This part joins a robot's forearm tube to the housing of its first wrist joint. The datum is the end face of the housing's branch, z toward the tube.

The housing offers:
- a socket of 85 mm bore, 15.5 mm deep, in a branch 95 mm across;
- ten M4 countersunk screws, 10 mm long, entering radially 7 mm below the face, their heads at 92.4 mm diameter;
- a slot, 4.05 mm wide, for a pin that sets the angle, midway between two screws.

The forearm tube is aluminium, 80 mm outside with a 3 mm wall, and ends at z = 3. It has three 4 mm holes for cross pins at z = 19, one in line with the housing's slot and the others 135° to either side.

The joint must carry 130 N m of bending and 150 N m of twist, reversing at every cycle, without working loose. Power cores, a control cable and an air hose pass through the middle. The outside is visible and touched by people. 200 a year.

A tube with a 3 mm wall can't hold radial screws, so the fitting gives it a thick end. It is turned from 6061-T6 tube, with both fits on one axis.

On the housing side a spigot of 84.91 mm, 15 mm long, enters the socket. Its wall is 7 mm, enough for the whole length of the M4 screws. A 4 mm hole beside them takes the angle pin.

On the other side the tube is bonded in a socket 80.3 mm wide and 25 mm deep. Bending puts about 130,000 / (π × 40² × 25) = 1 MPa of shear in the adhesive, and the twist about 0.6 MPa. Welding would soften the tube and pull it crooked. Three 4 mm cross pins fix the angle while the adhesive cures, and lock the joint afterwards. Sleeve and tube are only 7.5 mm thick there, so the ends of 10 mm pins would stand 2 to 3 mm into the tube, where cables and hose can chafe on them. Even 8 mm pins, driven flush, would stand out 0.5 mm. So the pins are 6 mm long, and driven 1 mm below the surface: they end 0.5 mm short of the tube's bore, and still reach 2.5 mm into its wall.

The 95 mm collar continues the branch and runs down in a rounded shoulder to an 89 mm sleeve. A 69 mm bore leaves the cables free.

The model, in CadQuery:

```python
"""Wrist fitting."""

import math
import cadquery as cq

FORE_TUBE_D, FORE_TUBE_WALL = 80, 3
SOCKET_SLIP = 0.09  # play of a spigot between two links
TUBE_BOND = 0.3  # play round a bonded stock tube
LEAD = 0.5  # lead-in chamfer
KEY_PIN = 4
KEY_AT = 7
LINK_PIN, LINK_PIN_ANGLES = (4, 6), (0, 135, 225)  # clock and lock each end of a bonded tube; driven 1 below the surface, they end within the tube's wall
SUNK = 0.3  # how far a countersunk head lies below a round face

# The housing's branch and its socket
r = 49  # barrel
socket_r = 42.5
spigot = 15  # length
band_t = 1
radial_m = 4
radial_n = 10
radial_at = 7  # from the socket's end
radial_screw = 10

branch_r = r - 1.5
band_r = branch_r - band_t
spigot_r = socket_r - SOCKET_SLIP / 2
spigot_bore_r = band_r - SUNK - radial_screw - 0.7

# Joins a link tube to a housing's branch. z = 0 is the branch's end.
collar = 8
dome = 22
length = 28
stop = 3  # where the tube ends
pins = 19
SLEEVE_WALL = 4.5

seat_r = (FORE_TUBE_D + TUBE_BOND) / 2
stop_r = FORE_TUBE_D / 2 - FORE_TUBE_WALL - 1
sleeve_r = FORE_TUBE_D / 2 + SLEEVE_WALL
inner_r = min(stop_r, spigot_bore_r - 1)

# The rounding between the collar and the dome
rounding = min(14, 4 * (branch_r - sleeve_r))
slope = math.atan2(branch_r - sleeve_r, dome - collar)
tangent = rounding * math.tan(slope / 2)


def drilled(r, z, angles, d, depth):
    """Plain holes, each from radius r toward the axis."""
    hole = cq.Workplane("YZ", origin=(r - depth, 0, z)).circle(d / 2).extrude(depth)
    return [hole.rotate((0, 0, 0), (0, 0, 1), angle) for angle in angles]


part = (
    cq.Workplane("XZ")
    .moveTo(spigot_bore_r, -spigot)
    .lineTo(spigot_r, -spigot)
    .lineTo(spigot_r, 0)
    .lineTo(branch_r - 0.3, 0)
    .lineTo(branch_r, 0.3)
    .lineTo(branch_r, collar - tangent)
    .tangentArcPoint(
        (branch_r - tangent * math.sin(slope), collar + tangent * math.cos(slope)),
        relative=False,
    )
    .lineTo(sleeve_r, dome)
    .lineTo(sleeve_r, length)
    .lineTo(seat_r, length)
    .lineTo(seat_r, stop)
    .lineTo(inner_r, stop)
    .lineTo(inner_r, stop - 4)
    .lineTo(spigot_bore_r, stop - 4)
    .close()
    .revolve(360, (0, 0, 0), (0, 1, 0))
)
part = part.faces("<Z").edges("%CIRCLE").chamfer(LEAD)
part = part.faces(">Z").edges(cq.selectors.RadiusNthSelector(-1)).chamfer(1)
part = part.faces(">Z").edges(cq.selectors.RadiusNthSelector(0)).chamfer(LEAD)

# The threads of the spigot, and the hole for its key
wall = socket_r - spigot_bore_r + 1
screw_angles = [(k + 0.5) * 360 / radial_n for k in range(radial_n)]
holes = drilled(socket_r, -radial_at, screw_angles, radial_m, wall)
holes += drilled(socket_r, -KEY_AT, [0], KEY_PIN, wall)

# The link pins
holes += drilled(sleeve_r + 2, pins, LINK_PIN_ANGLES, LINK_PIN[0], SLEEVE_WALL + 3)

for hole in holes:
    part = part.cut(hole)

result = part
```
